We need the load-bearing core of a middle finger's first segment, 200 a year. Datum: knuckle axis, y toward the finger's back, z toward the tip.

- Knuckle: bushes 3.2 outside, flanges 0.2, in a fork with a 7.8 gap.
- Next joint at z 39: the same bush diameter, in a fork with a 5.4 gap that reaches 6.1 below the joint when closed.
- Drive eye, 2 thick, on a 2 mm pin at y -8.22, z 4.56. It pulls with 140 N.
- A link, 1.8 thick and 2.8 wide, runs along the middle. It starts at a fixed 2 mm pin at y 2.96, z 3.78 and swings back in its lower half as the finger closes. Its far pin ends at y -2.4, z 35.1.
- A second link hangs on a 2 mm pin at y 2.07, z 42.07. The pin goes in from -x, the side away from the thumb, and its 1.5 end is riveted flush in the other cheek.
- Cover: 8.5 wide inside, y -7.25 to 4.95, held by an M1.6 screw at y 0, z 24.1, on the -x side.

The open finger must stop by itself under 12.5 N backward at z 20.

Links and drive eye all run in the middle, so the frame is two cheeks with a 2.1 slot between them. A web ties them together behind y 2.2, from z 20.5 to 35. Lower down, the closing link would hit it.

The width follows the neighbours: 7.3 at the crank, 8 in the cover and 4.9 inside the upper fork. It narrows 6.5 below that joint, just clear of the fork. At the crank each cheek is 2.6 thick, so the drive pin bears with 140 / (2 × 2.6 × 2) = 13 MPa.

A hollow of 1.55 radius behind the knuckle lands on the fixed link pin when the finger is open. This is the stop: 12.5 N × 20 / 4.8 = 52 N on the pin. A like hollow near the upper joint makes room for the other link pin in a fist.

I mill it in one piece from 7075-T6 and ream the bush seats of both cheeks in line. Two separate plates would need aligning at each joint.

The model, in CadQuery:

```python
"""Middle frame."""

import math
import cadquery as cq


def polar(radius, angle, centre=(0, 0)):
    return centre[0] + radius * math.cos(math.radians(angle)), centre[1] + radius * math.sin(math.radians(angle))


PIN_D = 2  # H7, in forks, bushes and eyes; those of the links too, since reamers begin at 2
PIN_RUN_D = 1.97
RIVET_D = 1.5
RIVET_HEAD_D = 2.2
SLOT_W = 2.1
FRAME_W, CRANK_W, HEAD_W = 8, 7.3, 4.9  # a frame's width: in its sleeve, at its crank, at its upper joint
BUSH_SEAT_D = 3.2
HUB_R = 2.7
CRANK_EYE_R = 2.5
NOTCH_R = 1.55
FRAME_FRONT, FRAME_BACK, CORNER_R = -7, 4.7, 1
CRANK_STEP, HEAD_STEP = 7, 6.5  # where a frame narrows, from its lower and its upper joint; the lower step moves up where the crank's eye needs it, here to 7.26
FIRST_BRIDGE_Y, FIRST_BRIDGE_END = 2.2, 4
CRANK = polar(9.4, 151)
ANCHOR_1 = polar(4.8, 52)
CLOSED_1 = polar(4.6, 238)
ANCHOR_2 = polar(3.7, 56)
SIDE_SCREW = 1.6
FAR = 60


def shifted(point, by):
    return point[0] + by[0], point[1] + by[1]


def contour(*wheels):
    """The outline of a belt that runs counter-clockwise round wheels (x, y, radius); a negative radius is a hollow."""
    normals = []
    for (x0, y0, r0), (x1, y1, r1) in zip(wheels, wheels[1:] + wheels[:1]):
        normals.append(math.degrees(math.atan2(y1 - y0, x1 - x0) - math.acos((r0 - r1) / math.hypot(x1 - x0, y1 - y0))))
    outline = cq.Workplane("YZ")
    for k, (x, y, r) in enumerate(wheels):
        first, last = normals[k - 1], normals[k]
        turn = (last - first) % 360 - 360 * (r < 0)
        start, middle, end = (polar(r, first + turn * share, (x, y)) for share in (0, 0.5, 1))
        outline = outline.lineTo(*start) if k else outline.moveTo(*start)
        outline = outline.threePointArc(middle, end)
    return outline.close()


def block(x, y, z):
    """A box between two values on each axis."""
    return cq.Workplane("XY").box(x[1] - x[0], y[1] - y[0], z[1] - z[0], centered=False).translate((x[0], y[0], z[0]))


def both(width):
    return -width / 2, width / 2


def shoulders(width, z):
    """What is cut from both sides to leave width."""
    return block((-FAR, FAR), (-FAR, FAR), z).cut(block(both(width), (-FAR, FAR), z))


def first_bridge(length):
    """(y, z) spans of the web that ties a first frame's cheeks together."""
    return (FIRST_BRIDGE_Y, FAR), (length / 2 + 1, length - FIRST_BRIDGE_END)


def ear(pin, length):
    """The wheel round a pin behind a frame's upper joint, flush with its back."""
    return *shifted(pin, (0, length)), FRAME_BACK - pin[0]


length = 39
sleeve_from, sleeve_to = 18.4, 27.8
screw_z = (sleeve_from + sleeve_to) / 2 + 1
anchor = ANCHOR_1
crank = CRANK
closed = CLOSED_1
ear_pin = ANCHOR_2
front = FRAME_FRONT

top, step = (0, length), max(CRANK_STEP, crank[1] + CRANK_EYE_R + 0.2)
stop = polar(NOTCH_R - PIN_RUN_D / 2, math.degrees(math.atan2(-anchor[0], anchor[1])), anchor)
rivet = shifted(ear_pin, top)

frame = contour(
    (0, 0, HUB_R), (*stop, -NOTCH_R), (FRAME_BACK - CORNER_R, CRANK_STEP + 0.5, CORNER_R), ear(ear_pin, length), (*top, HUB_R),
    (*shifted(closed, top), -NOTCH_R), (front + CORNER_R, length - HEAD_STEP - 1.5, CORNER_R),
    (front - 2, crank[1] + 5.5 + 1.5 * (front - crank[0]), -2), (*crank, CRANK_EYE_R), (crank[0] + 2.1, crank[1] - 4.1, -NOTCH_R),
).extrude(FRAME_W / 2, both=True)
frame = frame.cut(shoulders(CRANK_W, (-FAR, step))).cut(shoulders(HEAD_W, (length - HEAD_STEP, FAR)))
frame = frame.cut(block(both(SLOT_W), (-FAR, FAR), (-FAR, FAR)).cut(block(both(SLOT_W), *first_bridge(length))))

# Bush seats and the crank's eye, through both cheeks
frame = (
    frame.copyWorkplane(cq.Workplane("YZ", origin=(FRAME_W / 2, 0, 0)))
    .pushPoints([(0, 0), top]).hole(BUSH_SEAT_D)
    .pushPoints([crank]).hole(PIN_D)
)
# Reamed in the cheek where the pin goes in, which also has the side screw's thread
frame = (
    frame.copyWorkplane(cq.Workplane("YZ"))
    .pushPoints([rivet]).hole(PIN_D)
    .pushPoints([(0, screw_z)]).hole(SIDE_SCREW)
)
# Drilled and countersunk in the other
frame = (
    frame.copyWorkplane(cq.Workplane("YZ", origin=(HEAD_W / 2, 0, 0)))
    .pushPoints([rivet]).cskHole(RIVET_D, RIVET_HEAD_D, 90, depth=HEAD_W / 2)
)

result = frame
```
